Pulp trays are formed on a flat vacuum box that dips into slurry. This is the side wall through which the box is emptied of air. It stands between a floor plate of 6.35 mm and a face plate, 76.2 mm apart and both 750 mm long, which are welded to it from outside. Taking its centre as datum, a cross rib 6.35 mm thick meets its inner face at the middle, and a suction pipe of 60.3 x 3 mm joins its outer face at the same point. The box runs at -0.6 bar. Two boxes a line make 24 walls a year.

The vacuum loads this wall very little. Over a height of 76.2 mm, 0.06 MPa bends it to about 4 MPa in 6.35 mm plate. I choose that thickness to match the floor it is welded to, and 304 because it is dipped in slurry all day.

At 726 mm long it stops 12 mm short of the floor and face at each end, so there is a ledge for the outside weld. The port is a 50 mm hole in the centre, inside the pipe's 54.3 mm bore, so the pipe's wall lands fully on metal. The rib crosses the hole, which lets both halves of the box draw through one pipe; it covers about 16 % of the opening. The piece is lasered complete, with nothing left to drill.

CAD program (build123d, mm):

```python
"""Chamber port side."""

from build123d import *

PLATE_6 = 6.35
THREE = 76.2
PLATEN_L = 750
PLATEN_INSET, PLATEN_PORT_D = 12, 50
CHAMBER_L = PLATEN_L - 2 * PLATEN_INSET
length = CHAMBER_L
width = THREE
thick = PLATE_6
holes = [(0, 0, PLATEN_PORT_D)]
windows = ()
corner = 0

with BuildPart() as piece:
    with BuildSketch() as outline:
        Rectangle(length, width)
        if corner:
            fillet(outline.vertices(), corner)
        for x, y, d in holes:
            with Locations((x, y)):
                Circle(d / 2, mode=Mode.SUBTRACT)
        for x, y, long, wide in windows:
            with Locations((x, y)):
                Rectangle(long, wide, mode=Mode.SUBTRACT)
    extrude(amount=thick / 2, both=True)

result = piece.part
```
